A drone's camera gimbal, 0.25 kg in all, must come off by hand with a quarter turn, and fit only one way round. Your part joins its top motor to a ring on the aircraft.

Datum: the motor's upper face, z up. The motor takes four M2 screws on a 13 mm circle, at 45 degrees to x, and has a 5 mm hollow shaft. The mounting plate's underside is at z = 22. Below it the ring has a 22.2 mm bore and a lip whose top is at z = 19. Two opposite notches let you in, 13.8 mm wide at +y and 7.8 mm at -y. From each, a pocket above the lip, 14.6 mm in radius, runs a quarter turn clockwise, seen from above. The pockets end at sharp-cornered stops: at y = -6.6 on the +x side, and at y = 3.6 on the -x side. A 2.5 mm catch pin comes in from the +x side at z = 16.

A contact disc, 18.9 mm across and 1.2 thick, sits with its top at z = 19.4. Sprung pins press on it from a block under the plate, 18.2 mm across and 1.9 thick. Below it a 1.6 mm cable needs a turn and a half of slack, 11 mm across. Hard landings triple the weight. 100 a year.

The weight is small, about 7 N in a hard landing; the handling and the fits matter. So it is a cup of 6061-T6, turned as a flanged piece for true diameters. A mill then cuts the flange away except for two lugs.

The neck is 22 mm, 0.1 mm clear of the ring all round. The lugs reach 28 mm across and are 13 and 7 mm wide, so the wide one passes only its own notch and the head fits one way round. They are 2.9 mm thick: resting on the lip, they end at z = 21.9, just under the plate. Rounded corners of 1.2 mm help them find their way.

The lugs' roots at the neck have a radius of only 0.4 mm, which clears both stops and takes a 0.8 mm cutter. With 1.2 mm there too, the narrow lug's root would run 0.14 mm into the pocket's corner at the stop, and the head would halt 1.4 degrees short. The catch hole would then lie 0.26 mm off its pin, with 0.1 mm of clearance, and the catch couldn't be relied on to drop in.

Inside, an 18 mm bore gives the cable's slack turns 16 mm of height above a 2 mm floor. A 19 mm step at z = 18.2 seats the contact disc, which closes the cup. The floor has the motor's four screw holes and the cable's way. A 2.7 mm hole under the wide lug receives the catch.

The model, in FreeCAD:

```python
"""Gimbal head. The origin is in the middle of the top motor's upper face, z up. The cup holds the loom's slack turns, and the contact disc closes it."""

import math
import FreeCAD as App
import Part
from FreeCAD import Vector

CLEAR_M2 = 2.4


def circle_of(d, count, start=0):
    turns = [math.radians(start + 360 * k / count) for k in range(count)]
    return [(d / 2 * math.cos(t), d / 2 * math.sin(t)) for t in turns]


HEAD_D, HEAD_LUG_D, HEAD_LUG_T, HEAD_H, HEAD_BORE, HEAD_FLOOR = 22, 28, 2.9, 22, 18, 2
HEAD_LUGS, HEAD_LUG_R = ((0, 13), (180, 7)), 1.2  # heading and width: unequal, so that the head goes in one way only
HEAD_ROOT_R = 0.4  # where the lugs meet the neck: clears the sharp corners of the ring's stops
BAYONET_PLAY = 0.1
CATCH_DROP = 6
CATCH_PIN = 2.5
CONTACT_D, CONTACT_T, CONTACT_SINK = 18.9, 1.2, 2.6  # a disc of concentric tracks in the head: each pin meets its own at any angle
GIMBAL_PCD = 13
GIMBAL_BORE = 5
GIMBAL_HOLES = circle_of(GIMBAL_PCD, 4, 45)


def rounding(centre, radius, start, end):
    """The short arc from start to end about centre."""
    middle = centre + ((start - centre) + (end - centre)).normalize() * radius
    return Part.Arc(start, middle, end).toShape()


def head_lugs():
    """The head's neck with its two lugs."""
    neck_r, lug_r = HEAD_D / 2, HEAD_LUG_D / 2
    lugs, neck_ends = [], []
    for heading, width in HEAD_LUGS:
        turn = App.Rotation(Vector(0, 0, 1), heading)
        half = width / 2
        root_x = math.sqrt((neck_r + HEAD_ROOT_R) ** 2 - (half + HEAD_ROOT_R) ** 2)
        tip_x = math.sqrt((lug_r - HEAD_LUG_R) ** 2 - (half - HEAD_LUG_R) ** 2)
        flanks, lug_ends = [], []
        for side in (-1, 1):
            root = turn.multVec(Vector(root_x, side * (half + HEAD_ROOT_R), 0))
            tip = turn.multVec(Vector(tip_x, side * (half - HEAD_LUG_R), 0))
            neck_end = root * (neck_r / (neck_r + HEAD_ROOT_R))
            inner = turn.multVec(Vector(root_x, side * half, 0))
            outer = turn.multVec(Vector(tip_x, side * half, 0))
            lug_end = tip * (lug_r / (lug_r - HEAD_LUG_R))
            flanks.append([
                rounding(root, HEAD_ROOT_R, neck_end, inner),
                Part.LineSegment(inner, outer).toShape(),
                rounding(tip, HEAD_LUG_R, outer, lug_end),
            ])
            neck_ends.append(neck_end)
            lug_ends.append(lug_end)
        end = Part.Arc(lug_ends[0], turn.multVec(Vector(lug_r, 0, 0)), lug_ends[1]).toShape()
        lugs.append(flanks[0] + [end] + flanks[1][::-1])
    left = Part.Arc(neck_ends[1], Vector(0, neck_r, 0), neck_ends[2]).toShape()
    right = Part.Arc(neck_ends[3], Vector(0, -neck_r, 0), neck_ends[0]).toShape()
    return Part.Face(Part.Wire(lugs[0] + [left] + lugs[1] + [right]))


top = HEAD_H - BAYONET_PLAY
head = Part.makeCylinder(HEAD_D / 2, top - HEAD_LUG_T)
lugs = head_lugs().translated(Vector(0, 0, top - HEAD_LUG_T)).extrude(Vector(0, 0, HEAD_LUG_T))
head = head.fuse(lugs).removeSplitter()

contact_depth = top - HEAD_H + CONTACT_SINK + CONTACT_T
head = head.cut(Part.makeCylinder(HEAD_BORE / 2, top - HEAD_FLOOR, Vector(0, 0, HEAD_FLOOR)))
head = head.cut(Part.makeCylinder(CONTACT_D / 2 + 0.05, contact_depth, Vector(0, 0, top - contact_depth)))
head = head.cut(Part.makeCylinder(CATCH_PIN / 2 + 0.1, HEAD_D / 4, Vector(HEAD_D / 2, 0, HEAD_H - CATCH_DROP), Vector(-1, 0, 0)))
head = head.cut(Part.makeCylinder(GIMBAL_BORE / 2, HEAD_FLOOR + 2, Vector(0, 0, -1)))
for x, y in GIMBAL_HOLES:
    head = head.cut(Part.makeCylinder(CLEAR_M2 / 2, HEAD_FLOOR + 2, Vector(x, y, -1)))

result = head.removeSplitter()
Part.show(result)
```
